The upper arm of a robot hangs on the shoulder's reducer and holds the next joint's drive. The two axes cross at right angles; the crossing is the datum.

- Shoulder reducer: 70 mm across. Its output, 57 mm across, stands 3.5 mm proud of the fixed rim. The output face lies 34 mm to one side along the pitch axis, with ten M3 threads on a 47.6 mm circle, two 3 mm dowels, an 18 mm centring boss and a hollow middle for leads.
- Next drive: its axis is the arm's centre line. A 60 mm rim lies 129.5 to 151.5 mm out and takes twelve radial M2.5 screws and one 4 mm dowel. Its 48 mm motor, with board and leads, reaches back to 80 mm.
- Leads run from the reducer's middle to that board through a connector 12 mm wide and 16 mm long, which must be reachable.
- Cap: plastic, 70 mm across, with a lip for a 66 mm opening. It lies 43 mm out along the pitch axis, and is held by two M2 screws on a 58 mm circle.
- Shoulder housing: 80 mm across, it ends 4 mm out on the reducer's side. A 4 mm seam parts it from this part; a 3.5 mm wide rubber ring, which stays with the housing, closes the seam but for 0.5 mm of running gap.
- A black rubber ring in a 7 mm wide step covers the radial screws.
- Load: 60 N m about the pitch axis and 60 N m sideways, both double for moments.
- 200 a year, painted, for dry halls.

A closed, curved shell with an offset flange suits casting, and 200 a year suits sand moulds with a core. The alloy is A356, delivered in T6 by the foundry. Walls are 4 mm, and the seats are machined; boring the disc's skirt leaves 3.2 mm there.

At the shoulder a shallow disc, 80 mm across, covers the reducer. Its web lies on the output face and takes ten countersunk M3 screws. Sideways load bends this web, so it is 7 mm thick, and 2.5 mm more between the reducer's output and the disc's skirt. I estimate 110 MPa at 120 N m against a yield of 165 MPa; a load test must confirm it.

A 66 mm opening over the web gives access to the screws and to a 13 mm wide bay for the connector. From there a 9 mm channel leads the wires into the neck.

The neck curves back to the centre line and becomes a tube. It is bored to 60 mm, with a shoulder for the drive, twelve radial screw holes and an open slot for the dowel.

The model, in CadQuery:

```python
"""Upper arm, a disc link. Covers a pitch drive's reducer, is screwed to its output under the cap, and holds the next roll drive in its tube.
The axes cross at the origin: the pitch axis is Y, and the arm runs down -Z."""

import cadquery as cq
import math


def sin(angle):
    return math.sin(math.radians(angle))


def cos(angle):
    return math.cos(math.radians(angle))


BAND_LEVEL = 155  # from the pitch axis to the middle of the turning band at the roll joint
SEAM_WIDTH = 4
CAP_ANGLES = (140, 320)
WALL = 4
RING_THICK = 1
RUN_GAP = 0.5
DISH = 4
CAP_LAP = 2
CHANNEL = 9
CHANNEL_ROOF = 2.8
HAUNCH = 2.5  # a disc link's web is so much thicker between the reducer's output and its skirt
LEAD = 0.3
TEN_SCREWS = [a for a in range(0, 360, 30) if a % 180 != 90]  # on an output, clear of the leads' channel
FLANGE = 3
KEY_ANGLE = 300
KEY_PLAY = 0.03
DOWEL_PLAY = 0.05
DOWEL_FLOAT = 0.4  # a slot is so much longer than its dowel
HEAVY_PLUG = 4.6
CAN_PLUG = 2.6

# The large pitch drive
SPLINE_R, OUT_R, INNER_R = 28.4, 23.8, 9
OUT_M, DOWEL = 3, 3
OUT_DOWELS = (45, 270)
PITCH_SEAT = -23 - 4
WEB = 7

# The medium roll drive
ROLL_R, BAND_R = 30, 37
BAND, RING = 6, 7
RADIAL_M, RADIALS = 2.5, 12
ROLL_SEAT = -19 - 3.5
COLLAR_PIN = 4

# The link
RADIUS, SEAM, END, EDGE, BLEND, RIM, CAP_R = 40, 8, 47, 11, 22, 43, 35
NECK_END = BAND_LEVEL - BAND / 2 - RUN_GAP - RING
NECK = ((0, 24, 15, 39, 3), (28, 26, 13, 41, 3), (44, 27, 10, 41, 2.8), (60, 28, -6, 39, 2.4), (80, 33, -29, 36, 2.05), (102, 35, -35, 35, 2),
        (NECK_END, BAND_R, -BAND_R, BAND_R, 2))
SECTIONS, SECTION_POINTS = 48, 20

ACROSS = cq.Location((0, 0, 0), (1, 0, 0), -90)  # turns Z onto a link's pitch axis, and Y toward its neck
FLIP = cq.Location((0, 0, 0), (1, 0, 0), 180)
PITCHES = {2: 0.4}
CLEARANCE = {2.5: 2.9, 3: 3.4}


def turn_z(angle):
    return cq.Location((0, 0, 0), (0, 0, 1), angle)


def circle(r, z, angles):
    return [turn_z(a) * cq.Location((r, 0, z)) for a in angles]


def radial(r, z, angles):
    return [p * cq.Location((0, 0, 0), (0, 1, 0), 90) for p in circle(r, z, angles)]


def turned(*corners, at=cq.Location()):
    """Revolves corners (radius, z) about Z."""
    return cq.Workplane("XZ").polyline(corners).close().revolve(360, (0, 0, 0), (0, 1, 0)).val().moved(at)


def ring(inner, outer, z0, z1, at):
    return turned((inner, z0), (outer, z0), (outer, z1), (inner, z1), at=at)


def block(x, y, z, at, corner=0):
    """A box from and to along each axis, with its edges along Z rounded."""
    body = cq.Workplane("XY", origin=(x[0], y[0], z[0])).box(x[1] - x[0], y[1] - y[0], z[1] - z[0], centered=False)
    if corner:
        body = body.edges("|Z").fillet(corner)
    return body.val().moved(at)


def both(width):
    return -width / 2, width / 2


def tapped(m, depth):
    core, end = m - PITCHES[m], depth + 2 * PITCHES[m]
    return turned((0, 0.1), (m / 2, 0.1), (m / 2, -depth), (core / 2, -depth), (core / 2, -end), (0, -end - 0.3 * core))


def sunk(m, depth, below=0):
    """A hole for an ISO 10642 screw, whose head lies so far below the face."""
    d, end, sink = CLEARANCE[m], depth + 0.5, 2.24 * m + 2 * below
    return turned((0, 0.1), (sink / 2 + 0.1, 0.1), (d / 2, (d - sink) / 2), (d / 2, -end), (0, -end - 0.3 * d))


def along(rows, x):
    """The row at x, on curves that pass through the given rows and never overshoot them."""
    x = min(max(x, rows[0][0]), rows[-1][0])
    k = min(sum(r[0] <= x for r in rows), len(rows) - 1) - 1
    h = rows[k + 1][0] - rows[k][0]
    t, slope = (x - rows[k][0]) / h, slopes(rows)
    return [(1 + 2 * t) * (1 - t) ** 2 * a + t * (1 - t) ** 2 * h * p + t * t * (3 - 2 * t) * b + t * t * (t - 1) * h * q
            for a, b, p, q in zip(rows[k][1:], rows[k + 1][1:], slope[k], slope[k + 1])]


def slopes(rows):
    rates = [[(v - u) / (b[0] - a[0]) for u, v in zip(a[1:], b[1:])] for a, b in zip(rows, rows[1:])]
    return [rates[0], *([2 * p * q / (p + q) if p * q > 0 else 0 for p, q in zip(a, b)] for a, b in zip(rates, rates[1:])), rates[-1]]


def closed(points):
    """A smooth closed outline through the points, in four arcs."""
    count, p = len(points) // 4, points * 2
    way = lambda k: ((p[k + 1] - p[k - 1]) * 8 - p[k + 2] + p[k - 2]) / 12
    return cq.Wire.assembleEdges([
        cq.Edge.makeSpline(p[k:k + count + 1], tangents=[way(k), way(k + count)], parameters=list(range(count + 1)), scale=False)
        for k in range(2, len(points), count)])


def outside(x, y, z):
    """How far a point lies outside the link's skin: a barrel with a round edge, blended into its neck."""
    radial, axial = math.hypot(x, z) - RADIUS + EDGE, y - END + EDGE
    barrel = math.hypot(max(radial, 0), max(axial, 0)) + min(max(radial, axial), 0) - EDGE
    half, y0, y1, full = along(NECK, -z)
    deep = (y1 - y0) / 2
    neck = ((abs(x / half) ** full + abs((y - y0 - deep) / deep) ** full) ** (1 / full) - 1) * min(half, deep) + max(z, 0) ** 2 / 20
    fade = min(max((y - SEAM) / 12, 0), 1) * min(max((END + 2 - y) / 14, 0), 1)
    blend = 0.01 + BLEND * fade * fade * (3 - 2 * fade)
    return min(barrel, neck) - max(1 - abs(barrel - neck) / blend, 0) ** 3 * blend / 6


def skin_points():
    """Half sections of the link: square to the roll axis along the neck, then fanning round to the seam."""
    throat = RADIUS + 3
    run = NECK_END - throat
    to = lambda y, z: math.degrees(math.atan2(throat + z, y - SEAM))
    stations = ((0, NECK_END, 0), (run - 16, throat + 16, 0), (run + 16, throat, 12), (run + 56, throat, to(END, 0)),
                (run + 84, throat, to(END, RADIUS - EDGE)), (run + 110, throat, to(END - EDGE, RADIUS)), (run + 165, throat, 90))
    sections = []
    for k in range(SECTIONS):
        level, tilt = along(stations, stations[-1][0] * k / (SECTIONS - 1))
        at = lambda x, u: (x, SEAM + u * cos(tilt), -level + u * sin(tilt))

        def reach(u, dx, du):
            near, far = 0, min(120, u / -du) if du < 0 and tilt > 12 else 120
            for _ in range(20):
                mid = (near + far) / 2
                near, far = (near, mid) if outside(*at(mid * dx, u + mid * du)) > 0 else (mid, far)
            return near

        start = max(sum(along(NECK, level)[1:3]) / 2 - SEAM, tilt / 3 if tilt else -99)
        back, front = reach(start, 0, 1), reach(start, 0, -1)
        middle, deep = start + (back - front) / 2, (back + front) / 2
        wide, points = reach(middle, 1, 0), []
        for j in range(SECTION_POINTS + 1):
            turn = 180 * j / SECTION_POINTS + 4 * sin(720 * j / SECTION_POINTS)
            way = cq.Vector(wide * sin(turn), deep * cos(turn), 0).normalized()
            length = reach(middle, way.x, way.y)
            points.append(cq.Vector(*at(length * way.x, middle + length * way.y)))
        sections.append(points)
    return sections


def skin(half_sections, wall=0):
    """The link's outer body, or with a wall the room inside it."""
    sections = []
    for k, points in enumerate(half_sections):
        if wall:
            steps = [cq.Vector(0.5, 0, 0), cq.Vector(0, 0.5 * (k < SECTIONS - 1), 0), cq.Vector(0, 0, 0.5 * (k > 0))]
            points = [p - cq.Vector(*[outside(*(p + s).toTuple()) - outside(*(p - s).toTuple()) for s in steps]).normalized() * wall
                      for p in points]
        sections.append(closed(points + [cq.Vector(-p.x, p.y, p.z) for p in points[-2:0:-1]]))
    return cq.Workplane(obj=cq.Solid.makeLoft(sections))


web = SEAM - SEAM_WIDTH - PITCH_SEAT + FLANGE  # the underside of the web, which lies on the reducer's output
skirt, mouth, hub = RADIUS - WALL + 0.8, CAP_R - CAP_LAP, INNER_R
top, seat = web + WEB, SPLINE_R + 0.3
half_sections = skin_points()

# The cast hollow, with a bay under the cap for the bus connector, and the channel that takes the wires on into the neck
room = (
    skin(half_sections, WALL)
    .cut(ring(0, RADIUS - 2, web - HAUNCH - 1.5, END, ACROSS))
    .union(block(both(CHANNEL), (INNER_R + 3, RADIUS + 2), (web - HAUNCH - 3, web + CHANNEL_ROOF), ACROSS, 2))
    .union(block(both(math.ceil(2 * HEAVY_PLUG + CAN_PLUG + 1)), (INNER_R + 3, CAP_R - CAP_LAP - 1), (web - HAUNCH - 3, top + 3), ACROSS, 4))
)

part = (
    skin(half_sections)
    .cut(room)
    .cut(ring(0, 2 * RADIUS, RIM, END + 1, ACROSS))
    .cut(turned((0, 0), (skirt, 0), (skirt, web - HAUNCH), (seat, web - HAUNCH), (seat, web), (hub + LEAD, web), (hub, web + LEAD),
                (hub, web + DISH), (hub + DISH + 1, web + DISH), (hub + DISH + 1, top), (mouth, top), (mouth, END), (0, END), at=ACROSS))
)

# The end of the tube that holds the roll drive, upside down: a step for the black ring, a bore and a shoulder
roll_place = cq.Location((0, 0, -NECK_END - RING - RUN_GAP)) * FLIP
step, inner, ring_r = -RUN_GAP - RING, ROLL_R - 1.5, BAND_R - RING_THICK
part = part.union(
    turned((ROLL_R, -RUN_GAP - LEAD), (ROLL_R + LEAD, -RUN_GAP), (ring_r, -RUN_GAP), (ring_r, step), (BAND_R - 2.5, step),
           (BAND_R - 2.5, ROLL_SEAT - 4), (inner, ROLL_SEAT - 4), (inner, ROLL_SEAT), (ROLL_R - 0.5, ROLL_SEAT), (ROLL_R - 0.5, step),
           (ROLL_R, step), at=roll_place)
).cut(ring(0, ROLL_R, ROLL_SEAT, step + 1, roll_place))

# Open to the collar's mouth, the key slot slides over the joint's one dowel: that takes torque on its flanks, and is free in height and radius
key_depth = RING - 0.6
part = part.cut(block((ROLL_R - 1, BAND_R), both(COLLAR_PIN + KEY_PLAY), both(2 * key_depth),
                      roll_place * cq.Location((0, 0, -RUN_GAP)) * turn_z(KEY_ANGLE)))

# Spigot and shoulder locate the roll joint; its radial screws clamp the collar and take the bending in shear
output_bore, cap_bore = sunk(OUT_M, WEB), tapped(2, WEB + 1)
collar_bore = sunk(RADIAL_M, ring_r - ROLL_R, 0.15)
bores = [output_bore.moved(ACROSS * p) for p in circle(OUT_R, top, TEN_SCREWS)]
bores += [cap_bore.moved(ACROSS * p) for p in circle(CAP_R - CAP_LAP - 4, top, CAP_ANGLES)]
bores += [collar_bore.moved(roll_place * p)
          for p in radial(ring_r, -RUN_GAP - RING / 2, [15 + 360 * k / RADIALS for k in range(RADIALS)])]
part = part.cut(cq.Compound.makeCompound(bores))

# Where a pilot centres a bought unit, its dowels take torque on the flanks of slots, and are free in radius
for place in circle(OUT_R, top, OUT_DOWELS):
    part = part.cut(cq.Workplane(cq.Plane(ACROSS * place)).slot2D(DOWEL + DOWEL_FLOAT, DOWEL + DOWEL_PLAY).extrude(-WEB - 0.5))

result = part
```
